The mixer's gear guard is a hood open below, and this piece closes most of its underside. Sideways and downwards from the gear's axis, the hood's side walls have inner faces 348.5 left and 166.5 right, and its front plate ends 130.9 below. The gear's tips turn at 160 mm radius, so the lowest teeth hang under that level. Measured forwards from the fixed back plate, the teeth lie between 21 and 51 mm and the front plate at 62. The hood, floor included, pulls off forwards, so the floor must not touch the back plate. It keeps fingers and straw out and carries no load; 300 a year.

A flat floor 130.9 mm below the axis would cut through the gear. One low enough to clear it would leave the back plate's corner notches, 10.5 mm wide to let the hood's nuts pass, open into the hood. So the floor is flat at both sides and dips in the middle. The dip is rolled to 164 mm inside radius about the gear's axis, 4 mm clear of the tips: close enough to keep fingers out, wide enough for weld scatter. It meets the flats through two 33° bends of 4 mm radius, 104 mm each side of the axis.

The floor is 515 mm wide to fit between the walls, and 60 mm deep, which leaves 2 mm to the back plate. Mild steel 2 mm thick keeps the dip's shape. It's laser-cut, rolled and folded, then stitch-welded to the side walls and front plate and painted with them.

The dip runs the full 60 mm to the front plate, under the teeth's whole width. If it ended 18 mm short, 7 mm of their width would stay open from below. Under a front plate that ends 130.9 mm below the axis, the teeth's front ends are bare as well, up to 29 mm high, so a finger can reach the turning gear, and a warning doesn't make that safe. The front plate's designer is therefore asked to bring it 36 mm lower over its full width, to 166.9 mm below the axis. That closes the dip's front, as the dip's underside lies 166 mm below the axis. The floor keeps fingers out only together with that deeper plate. The model below shows the floor alone.

The part in CadQuery (millimetres):

```python
"""Guard floor, seen from the front: x runs right from its left end, y up from the flats' underside,
and z forwards from its back edge, which lies 2 mm in front of the back plate."""

from math import cos, radians, sin
import cadquery as cq

ANGLE_T = 4
END = 382
FOOT_T = 5
FRONT_LEG, REAR_LEG = 365, 490
DECK_Z = FOOT_T + FRONT_LEG + ANGLE_T
BEAM_T = 5
BEAM_Z = FOOT_T + REAR_LEG + BEAM_T
MAIN = dict(height=42.9)
SHELF_T = 5
AXIS_Z = BEAM_Z + SHELF_T + MAIN["height"]
SHEET = 1.5  # lid and guards
BACK_T = 2
BACK_GAP = 2
BACK_Y = END + BEAM_T
GUARD_RIGHT = 168
GUARD_LEFT = -350
GUARD_Y = -451
GUARD_GAP = 36
GUARD_LIFT = 3
GUARD_Z = DECK_Z + ANGLE_T + GUARD_LIFT
FLOOR_T, FLOOR_R, FLOOR_BEND, FLOOR_TURN = 2, 164, 4, 33  # shuts the underside, and dips 4 clear of the teeth
FLOOR_W = -BACK_Y - BACK_T - BACK_GAP - GUARD_Y
FLOOR_L = GUARD_RIGHT - GUARD_LEFT - 2 * SHEET
DIP, DIP_R = radians(FLOOR_TURN), FLOOR_BEND + FLOOR_R + FLOOR_T
DIP_SIDE = (GUARD_Z + GUARD_GAP - AXIS_Z + FLOOR_R + FLOOR_T - DIP_R * (1 - cos(DIP))) / sin(DIP)
DIP_X = DIP_R * sin(DIP) + DIP_SIDE * cos(DIP)
DIP_MID = (-GUARD_LEFT - SHEET, AXIS_Z - GUARD_Z - GUARD_GAP)  # centre of the dip's arc


def around(centre, radius, turn):
    """The point at a turn from +y, clockwise, on a circle."""
    return centre[0] + radius * sin(turn), centre[1] + radius * cos(turn)


def skin(line, inset, side):
    """Draws one face of the bent sheet through the dip, along +x (side 1) or -x (side -1)."""
    first = (DIP_MID[0] - side * DIP_X, -FLOOR_BEND)
    last = (DIP_MID[0] + side * DIP_X, -FLOOR_BEND)
    edge_r, dip_r = FLOOR_BEND + inset, FLOOR_R + FLOOR_T - inset
    turn = side * DIP
    return (
        line.lineTo(first[0], inset)
        .threePointArc(around(first, edge_r, turn / 2), around(first, edge_r, turn))
        .lineTo(*around(DIP_MID, -dip_r, turn))
        .threePointArc(around(DIP_MID, -dip_r, 0), around(DIP_MID, -dip_r, -turn))
        .lineTo(*around(last, edge_r, -turn))
        .threePointArc(around(last, edge_r, -turn / 2), (last[0], inset))
    )


section = skin(cq.Workplane("XY").moveTo(0, 0), 0, 1)
section = section.lineTo(FLOOR_L, 0).lineTo(FLOOR_L, FLOOR_T)
section = skin(section, FLOOR_T, -1).lineTo(0, FLOOR_T).close()

# the dip runs on to the front plate, under the teeth's whole width
result = section.extrude(FLOOR_W)
```
